A cutting wheel needs an axle that the fitter can undo with a plain screwdriver. Datum: the wheel's mid-plane, z 0, with the screwdriver coming from +z.

- Wheel: bore 5 mm, hub 5 mm long, radial load 400 N. Seen from +z it turns clockwise.
- The wheel sits in a fork with 5.1 mm between its legs, centred on z 0. Its near leg has a 5 mm hole and a recess, 8 mm across, from its outer face at z 8.35 down to z 6.2.
- The far leg has a 5 mm hole down to a flat seat at z −3.5 and beyond it an M3 x 0.5 thread, countersunk to 3.6 mm at the seat, right through to the outer face at z −8.35.
- Both outer faces slide past fixed plates with little play, so nothing may stand out.

Tightening must not squeeze the legs together, or the wheel will bind. Greased at assembly; 50,000 a year.

To keep the fork from being pinched, the screw seats on its shoulder at z −3.5 and not under its head. The head's underside is at z 6.4, 0.2 mm clear of the recess floor.

The shoulder is 4.96 mm in diameter, 0.04 under the wheel's bore. With 400 N spread over the 5.1 mm between the legs it bends to only about 20 MPa, so wear matters more than strength. I use 16MnCr5, case-hardened and ground on the shoulder, with neck, thread and head left soft so that they stay tough.

It is cold headed, then the neck under the shoulder is turned and the M3 thread rolled. A right-hand thread is enough, since the wheel's drag turns it tighter.

The neck is 2.2 mm across and 1.2 mm long. If the thread ran right up to the shoulder, rolling would leave about 1 mm there without full thread. The countersink takes up only 0.3 mm of it, so the screw would jam about 0.7 mm early, with its head some 0.5 mm proud of the fork. Below the neck, 3.5 mm of thread is left to hold in the far leg, seven turns with the tip's chamfer.

The head is 7.5 mm across and 1.8 high, with a slot 1 mm wide and deep. Head and tip both end at 8.2 mm, 0.15 mm under the fork's faces.

The model, in OpenSCAD:

```openscad
// Wheel screw.

$fn = 96;
eps = 0.01;

SEAM = 0.3;
WHEEL_BORE = 5;
AXLE_D = WHEEL_BORE - 0.04;
AXLE_SHOULDER_Z = -3.5;
AXLE_TIP_Z = -8.2;
AXLE_HEAD_D = 7.5;
AXLE_HEAD_Z = 6.4;
AXLE_HEAD_H = 1.8;
AXLE_SLOT = 1;
AXLE_THREAD = 3;
AXLE_NECK_D = 2.2;  // the rolled thread runs out here, so the shoulder can seat
AXLE_NECK_L = 1.2;

// A screwdriver reaches the head through an opening in the fixed plates, once the fork has slid that far
module screw() {
    top = AXLE_HEAD_Z + AXLE_HEAD_H;
    neck_z = AXLE_SHOULDER_Z - AXLE_NECK_L;

    difference() {
        rotate_extrude()
            polygon([
                [0, AXLE_TIP_Z],
                [AXLE_THREAD / 2 - SEAM, AXLE_TIP_Z],
                [AXLE_THREAD / 2, AXLE_TIP_Z + SEAM],
                [AXLE_THREAD / 2, neck_z],
                [AXLE_NECK_D / 2, neck_z],
                [AXLE_NECK_D / 2, AXLE_SHOULDER_Z],
                [AXLE_D / 2, AXLE_SHOULDER_Z],
                [AXLE_D / 2, AXLE_HEAD_Z],
                [AXLE_HEAD_D / 2, AXLE_HEAD_Z],
                [AXLE_HEAD_D / 2, top - SEAM],
                [AXLE_HEAD_D / 2 - SEAM, top],
                [0, top]
            ]);

        translate([-AXLE_HEAD_D, -AXLE_SLOT / 2, top - AXLE_SLOT])
            cube([2 * AXLE_HEAD_D, AXLE_SLOT, AXLE_SLOT + eps]);
    }
}

screw();
```
